- An idler gear used in two places of one rover: four between road wheels, two in the ball intake. Six a year.
- Mates, all module 1, 20 degrees, with teeth 3.8 mm wide and 0.8 mm above the pitch line: a 40-tooth gear at 32 mm on each side in the wheel train; a 16-tooth gear at 20 mm and a copy of itself at 24 mm in the intake.
- It sits on the cross axle end of a pin that turns with it: 4.78 mm across, ribs 1.84 mm, 7.8 mm long. It must hold by friction and come off by hand.
- Room along the axis: 9 mm, from the beam that holds the pin to a turning tyre. The teeth of all mates run in the plane 4.1 mm from the beam.
- Worst load: 12.5 N at a tooth, in the intake, turned by hand. In the wheel train up to 175 rpm with less load.
- Runs dry, indoors, with some dust.

The centre distances fix 24 teeth. At 12.5 N, a tooth 3.8 mm wide sees about 12.5 / (3.8 x 0.34) = 10 MPa at its root. PA12 bears that and runs dry against itself. Six gears are too few for a mould or a hob, so they are sintered from powder with the axis upright, which keeps the tooth outline in the layers.

Each tooth is 0.12 mm thinner than half the pitch, which gives a pair 0.24 mm of backlash for printed teeth and loose pins.

The rim stands on a 1.4 mm web, while the hub is 7.8 mm long to use the whole axle end and still fits the 9 mm room. A slit 12 mm long and 1.2 mm wide crosses the hub, so the bore can spring as it grips the tips of the ribs. A bore 4.7 mm across would grip them by 0.08 mm, but sintering holds only about 0.2 mm either way on it, so the gear might sit up to 0.12 mm loose, or too tight to go on by hand. The bore is therefore 4.5 mm across: it comes out at 4.7 mm at most, which still grips by 0.08 mm. Each gear is then filed until it pushes onto its pin, holds and comes off by hand. Four round 4.9 mm holes stand round the bore.

The model, in CadQuery:

```python
"""Gear 24: axis Z, with z = 0 in the middle of the teeth, 4.1 mm from the beam."""

from math import acos, cos, degrees, pi, radians, sin, tan
import cadquery as cq

PITCH = 8.0
GAP = 0.2  # between neighbours
WIDTH = PITCH - GAP
LEAD_IN = 0.3
HOLE_D = 4.9
AXLE_D = 4.78
AXLE_RIB = 1.84
SLIT_GRIP, BORE_PLAY = 0.28, 0.06  # a slit cross bore grips only the tips of the ribs; 0.2 of its grip is for sintering, and is filed to fit
MODULE, PRESSURE_ANGLE, ADDENDUM, DEDENDUM, THINNING = 1.0, 20, 0.8, 1.2, 0.12
IDLER_TEETH = 24
FACE, WEB, RIM, BOSS_D = 3.8, 1.4, 1.1, 6.6
SLIT_L = 12.0
SLIT_W = 1.2


def polar(radius, angle):
    return radius * cos(radians(angle)), radius * sin(radians(angle))


def cross_bore(low, high, grip):
    """A cross bore with a lead-in at each face."""
    levels = [(low, LEAD_IN), (low + LEAD_IN, 0), (high - LEAD_IN, 0), (high, LEAD_IN)]
    flank = [((AXLE_RIB + BORE_PLAY) / 2 + wider, z) for z, wider in levels]
    tips = [((AXLE_D - grip) / 2 + wider, z) for z, wider in levels]
    arm = (
        cq.Workplane("XZ")
        .polyline(flank + [(-x, z) for x, z in reversed(flank)])
        .close()
        .extrude(PITCH / 2, both=True)
    )
    room = (
        cq.Workplane("XZ")
        .polyline([(0, low), *tips, (0, high)])
        .close()
        .revolve(360, (0, 0, 0), (0, 1, 0))
    )
    return arm.union(arm.rotate((0, 0, 0), (0, 0, 1), 90)).intersect(room)


def slit_bore(length):
    """A gear's cross bore, with a slit along X that lets it spring."""
    return (
        cq.Workplane("XY")
        .slot2D(length, SLIT_W)
        .extrude(WIDTH / 2, both=True)
        .union(cross_bore(-WIDTH / 2, WIDTH / 2, SLIT_GRIP))
    )


def teeth(count):
    """The outline of an involute wheel, with a tooth on +X."""
    angle = radians(PRESSURE_ANGLE)
    pitch = MODULE * count / 2
    base, tip, root = pitch * cos(angle), pitch + MODULE * ADDENDUM, pitch - MODULE * DEDENDUM
    middle_radius = (base + tip) / 2

    def flank(radius, side, middle):
        roll = acos(min(base / radius, 1))
        half = (pi / 2 - THINNING) / count + tan(angle) - angle - tan(roll) + roll
        return polar(radius, middle + side * degrees(half))

    outline = cq.Workplane("XY").moveTo(*flank(root, -1, 0))
    for k in range(count):
        middle = 360 * k / count
        if k > 0:
            outline = outline.lineTo(*flank(root, -1, middle))
        outline = (
            outline.lineTo(*flank(base, -1, middle))
            .threePointArc(flank(middle_radius, -1, middle), flank(tip, -1, middle))
            .lineTo(*flank(tip, 1, middle))
            .threePointArc(flank(middle_radius, 1, middle), flank(base, 1, middle))
            .lineTo(*flank(root, 1, middle))
        )
    return outline.close()


INNER_EYES = [(x * PITCH / 2, y * PITCH / 2) for x in (-1, 1) for y in (-1, 1)]


def rimmed(count):
    """A toothed rim on a thin web."""
    inside = MODULE * (count / 2 - DEDENDUM) - RIM
    recess = cq.Workplane("XY").workplane(offset=WEB / 2).circle(inside).extrude(FACE)
    return (
        teeth(count)
        .extrude(FACE / 2, both=True)
        .cut(recess)
        .cut(recess.mirror("XY"))
    )


bosses = cq.Workplane("XY").pushPoints(INNER_EYES).circle(BOSS_D / 2).extrude(WIDTH / 2, both=True)
holes = cq.Workplane("XY").pushPoints(INNER_EYES).circle(HOLE_D / 2).extrude(WIDTH / 2, both=True)

result = (
    rimmed(IDLER_TEETH)
    .union(cq.Workplane("XY").box(PITCH, PITCH, WIDTH).union(bosses))
    .cut(holes)
    .cut(slit_bore(SLIT_L))
)
```
